Ribs stiffen the pedestal of a robot arm, outside its round wall. Design one rib; all four are alike.

Requirements:
- The wall is an upright cylinder of 650 mm outside diameter.
- It stands between two flat rings of 880 mm outside diameter, 455.95 mm apart, and the rib joins all three.
- A weld bead with legs of about 6 mm runs round the wall at each ring. The rib has to pass it.
- Floor anchors stand at 395 mm radius, 22.5° to each side of the rib; each pulls with up to 5.5 kN.
- The robot's foot is screwed to the upper ring, which is 25 mm thick, at 392 mm radius, 14° to each side of the rib; each screw pulls with up to 5.5 kN.
- Nothing may stand out past the rings.
- 4,000 a year, in a hall with coolant mist.

The anchors pull on the lower ring 70 mm outside the wall, so the rib has to be widest at its foot. It reaches 100 mm out there, to 425 mm radius, beyond the anchors' circle and 15 mm short of the ring's rim. At the top 45 mm is enough to hold the upper ring: the robot's screws pull 67 mm outside the wall, but even without the rib, 5.5 kN × 67 mm over a strip 134 mm wide and 25 mm thick gives only 26 MPa. The outer edge tapers between the two.

Both inner corners are cut off by 15 mm at 45°. Without that, the rib would ride on the ring welds and stand off the wall.

I cut it by laser from 12.7 mm S235, which welds to the other pieces. Two anchors give at most 11 kN × 70 mm at the wall; over 426 mm of welded edge that is about 2 MPa. The outline is flat with no bends, its edges, drawn sharp, are broken on both sides after cutting for the paint, and the short upright ends of 25 mm avoid a feather edge at the welds.

CAD program (CadQuery, mm):

```python
"""Gusset, drawn lying flat: x runs outward from the wall's outside, y up from the lower ring, z through the plate."""

import cadquery as cq

RISER_H = 500

RISER_TOP_T = 25
RISER_FOOT_T = 19.05
GUSSET_T = 12.7
SHELL_H = RISER_H - RISER_TOP_T - RISER_FOOT_T
GUSSET = ((0, 15), (15, 0), (100, 0), (100, 25), (45, SHELL_H - 25), (45, SHELL_H), (15, SHELL_H), (0, SHELL_H - 15))

result = cq.Workplane("XY").polyline(GUSSET).close().extrude(GUSSET_T)
```
